- Joins a small gearmotor to its mount, and carries the tube that covers the motor. 600 a year.
- Datum: the rim of the mount, a cup with a 24 mm bore and 30 mm outside. Two M3 set screws come through its wall, 3 mm below the rim.
- The gearhead's face lies 1 mm above the rim. The gearhead is 22 mm across, with a pilot of 11.97 x 1.5 and four M2 threads on a 17 mm circle. M2 x 10 screws come from below.
- A shaft coupling, 14 mm across, reaches up to 9 mm below the rim. Screw heads need 2 mm above it.
- The cover tube stands on the rim: 30 mm outside, 27 inside, threaded M28 x 1 for 9 mm.
- Torque: 0.15 N·m at a stall. The motor must stay in line with the shaft below.

Alignment comes first, so every centring face is round and the piece is turned from 6061 bar. Thread and gearhead seat are cut in the first set-up, the spigot in the second.

The spigot is 23.94 mm and goes 6 into the cup. A groove 3.2 wide and 22 across takes the tips of both set screws, so the motor can be turned to any angle before it is locked. A stall puts only 150 / 11 = 14 N on them.

The web is 7 mm thick, with a 12 mm bore for the pilot and four 2.2 mm holes. M2 x 10 screws then reach 3 mm into the gearhead, and their heads stay 1 mm clear of the coupling. Above the rim, a cup of 22.5 mm surrounds the gearhead, and the M28 x 1 thread runs outside it. About 2 mm of wall remains under the thread.

The part in FreeCAD (millimetres):

```python
"""Motor flange. The gearhead is screwed to it, and the tube onto it. Z runs up the shaft's axis toward the motor, and the mount's rim lies at z = 52."""

import FreeCAD as App
import Part
from FreeCAD import Vector
from math import cos, radians, sin

CLEAR = {1.6: 1.8, 2: 2.2, 2.5: 2.7, 3: 3.4, 4: 4.5, 5: 5.5, 6: 6.6}  # ISO 273
SLIP = 0.06
LEAD_IN = 0.3
MOUNT_BORE = 24
MOUNT_TOP = 52
FLANGE_Z, FLANGE_GROOVE_D, FLANGE_SCREW_Z = 46, 22, 49
TUBE_THREAD = 28
TUBE_SPIGOT = 7
TUBE_RELIEF_D = 26.6
GEARHEAD_D = 22
GEARHEAD_Z = 53
GEARHEAD_PILOT = 12
GEARHEAD_PCD = 17
MOTOR_SCREWS = [(GEARHEAD_PCD / 2 * cos(radians(a)), GEARHEAD_PCD / 2 * sin(radians(a))) for a in range(45, 360, 90)]


def spin(*points):
    """Revolves a half section of (diameter, z) points about Z."""
    half = [Vector(d / 2, 0, z) for d, z in points]
    face = Part.Face(Part.makePolygon(half + half[:1]))
    return face.revolve(Vector(0, 0, 0), Vector(0, 0, 1), 360)


spigot, top, cup = MOUNT_BORE - SLIP, MOUNT_TOP + TUBE_SPIGOT, GEARHEAD_D + 0.5
flange = spin((GEARHEAD_PILOT, FLANGE_Z), (spigot - 2 * LEAD_IN, FLANGE_Z), (spigot, FLANGE_Z + LEAD_IN), (spigot, FLANGE_SCREW_Z - 1.6), (FLANGE_GROOVE_D, FLANGE_SCREW_Z - 1.6),
              (FLANGE_GROOVE_D, FLANGE_SCREW_Z + 1.6), (spigot, FLANGE_SCREW_Z + 1.6), (spigot, MOUNT_TOP), (TUBE_RELIEF_D, MOUNT_TOP), (TUBE_RELIEF_D, MOUNT_TOP + 0.5),
              (TUBE_THREAD, MOUNT_TOP + 1.2), (TUBE_THREAD, top - 0.7), (TUBE_RELIEF_D, top), (cup, top), (cup, GEARHEAD_Z), (GEARHEAD_PILOT + 2 * LEAD_IN, GEARHEAD_Z), (GEARHEAD_PILOT, GEARHEAD_Z - LEAD_IN))
holes = [Part.makeCylinder(CLEAR[2] / 2, GEARHEAD_Z - FLANGE_Z, Vector(x, y, FLANGE_Z)) for x, y in MOTOR_SCREWS]

result = flange.cut(holes)
Part.show(result)
```
